- Covers the engine and forms the nose of a radio-controlled mower, 600 a year.
- Datum: x to the tail from the middle roller, z from the ground, y from the centre line.
- It lies between two side plates whose inner faces are at y ±297. Their front edges stand at x -414 up to z 431. Their top edges then follow a radius of 800 mm from (-404, 438) to (-46, 566), and the cover should lie flush with them.
- Ledges on both plates, x -40 to -33, carry its rear end at z 553.
- A 3 mm steel cheek is welded under each of its side edges. At the front the cheeks rest on the chassis at z 312, and five M6 screws through each side plate hold them.
- The engine rises to z 517 at x -120. It is air-cooled and needs a free flow of air. Each side plate has an open window of about 400 cm² beside it.
- Two round lamps, 80 mm across, sit in the nose at y ±160, z 362.
- Branches, rain and engine heat reach it. Expanded steel mesh, 36 % open, is spot-welded behind its vents to keep branches out. One person must be able to lift it off.

The curve bends one way only, so a sheet can be cut flat by laser, rolled to 800 mm and then folded at the nose and the rear. No press tool is needed. I take 1.5 mm DC01, which rolls and folds easily but rusts, so the hood is painted after welding. The bare sheet then weighs about 3.2 kg, and the hood with its cheeks, mesh and lamps about 4.7 kg, light enough for one person.

It is 593.2 mm wide, which leaves 0.4 mm on each side. The nose drops from z 431 to 298. At the rear, a 14 mm lip folds down; it stiffens the free edge and rests on the two ledges.

For cooling there are nine vents, about 420 cm² in all: three in the middle and three on each side, growing toward the top, where warm air gathers. Through the mesh about 150 cm² of that stays free; the windows in the side plates give the engine far more. The vents are cut in the flat with rounded corners, so that the sheet doesn't crack from them. The lamp holes are 82 mm, 1 mm clear all round. Over the engine's highest point about 35 mm remains free.

The model, in CadQuery:

```python
"""Hood."""

import math
import cadquery as cq

SIDES = (-1, 1)
BODY_Y, PLATE_T = 300, 3
INNER_Y = BODY_Y - PLATE_T
NOSE_X = -414
NOSE_TOP = 431
NOSE_LOW = 298
HOOD_T, HOOD_R, HOOD_SLOPES, HOOD_FLATS, HOOD_LIP = 1.5, 800, (33.5, 6), (12, 10), 14
HOOD_Y = INNER_Y - 0.4
LAMP_Y = 160
LAMP_Z = 362
LAMP_D = 80
CENTRE_VENTS, CENTRE_VENT_H = [(74, 47), (96, 136), (116, 227)], 40  # width, distance up the hood
SIDE_VENTS = [  # corners: across, distance up the hood
    [(79, 26), (170, 84), (173, 118), (84, 73)],
    [(92, 124), (202, 176), (207, 223), (97, 165)],
    [(104, 211), (251, 282), (256, 349), (108, 253)],
]


def polar(centre, radius, lean):
    """The point at that radius, leaning so many degrees from upright toward the tail."""
    return centre[0] + radius * math.sin(math.radians(lean)), centre[1] + radius * math.cos(math.radians(lean))


def ahead(start, length, slope):
    return polar(start, length, 90 - slope)


ARC_START = ahead((NOSE_X, NOSE_TOP), HOOD_FLATS[0], HOOD_SLOPES[0])
HOOD_CENTRE = polar(ARC_START, -HOOD_R, -HOOD_SLOPES[0])
ARC_END = polar(HOOD_CENTRE, HOOD_R, -HOOD_SLOPES[1])
HOOD_END = ahead(ARC_END, HOOD_FLATS[1], HOOD_SLOPES[1])
HOOD_LIP_END = polar(HOOD_END, -HOOD_LIP, -HOOD_SLOPES[1])


def hood_plane(distance):
    """The plane that touches the hood so far up from the nose: x across, y up the hood."""
    lean = math.degrees((distance - HOOD_FLATS[0]) / HOOD_R) - HOOD_SLOPES[0]
    (x, z), (nx, nz) = polar(HOOD_CENTRE, HOOD_R, lean), polar((0, 0), 1, lean)
    return cq.Plane(origin=(x, 0, z), xDir=(0, -1, 0), normal=(nx, 0, nz))


def vents():
    """Cutters for the nine hood vents as they lie in the flat."""
    cutters = [
        cq.Workplane("XY", origin=(0, v, 0)).box(w, CENTRE_VENT_H, 20).edges("|Z").fillet(10)
        for w, v in CENTRE_VENTS
    ]
    cutters += [
        cq.Workplane("XY", origin=(0, 0, -10))
        .polyline([(s * u, v) for u, v in corners])
        .close()
        .extrude(20)
        .edges("|Z")
        .fillet(5)
        for corners in SIDE_VENTS
        for s in SIDES
    ]
    return [c.val() for c in cutters]


t = HOOD_T
mid_lean = -sum(HOOD_SLOPES) / 2
nose_inside = (NOSE_X + t, NOSE_TOP - t * math.tan(math.radians(90 - HOOD_SLOPES[0]) / 2))
lip_inside = ahead(polar(HOOD_END, -t, -HOOD_SLOPES[1]), -t, HOOD_SLOPES[1])

hood = (
    cq.Workplane("XZ", origin=(0, HOOD_Y, 0))
    .moveTo(NOSE_X, NOSE_LOW)
    .lineTo(NOSE_X, NOSE_TOP)
    .lineTo(*ARC_START)
    .threePointArc(polar(HOOD_CENTRE, HOOD_R, mid_lean), ARC_END)
    .lineTo(*HOOD_END)
    .lineTo(*HOOD_LIP_END)  # stiffening lip
    .lineTo(*ahead(HOOD_LIP_END, -t, HOOD_SLOPES[1]))
    .lineTo(*lip_inside)
    .lineTo(*polar(HOOD_CENTRE, HOOD_R - t, -HOOD_SLOPES[1]))
    .threePointArc(
        polar(HOOD_CENTRE, HOOD_R - t, mid_lean),
        polar(HOOD_CENTRE, HOOD_R - t, -HOOD_SLOPES[0]),
    )
    .lineTo(*nose_inside)
    .lineTo(NOSE_X + t, NOSE_LOW)
    .close()
    .extrude(2 * HOOD_Y)
)

# the inner radius of each bend is one thickness
for (x, z), radius in [
    (nose_inside, t),
    (lip_inside, t),
    ((NOSE_X, NOSE_TOP), 2 * t),
    (HOOD_END, 2 * t),
]:
    hood = hood.edges(cq.selectors.NearestToPointSelector((x, 0, z))).fillet(radius)

for vent in vents():
    middle = vent.Center().y
    hood = hood.cut(vent.moved(hood_plane(middle).location * cq.Location((0, -middle, 0))))

lamps = (
    cq.Workplane("YZ", origin=(NOSE_X, 0, 0))
    .pushPoints([(s * LAMP_Y, LAMP_Z) for s in SIDES])
    .circle(LAMP_D / 2 + 1)
    .extrude(2 * t, both=True)
)

result = hood.cut(lamps)
```
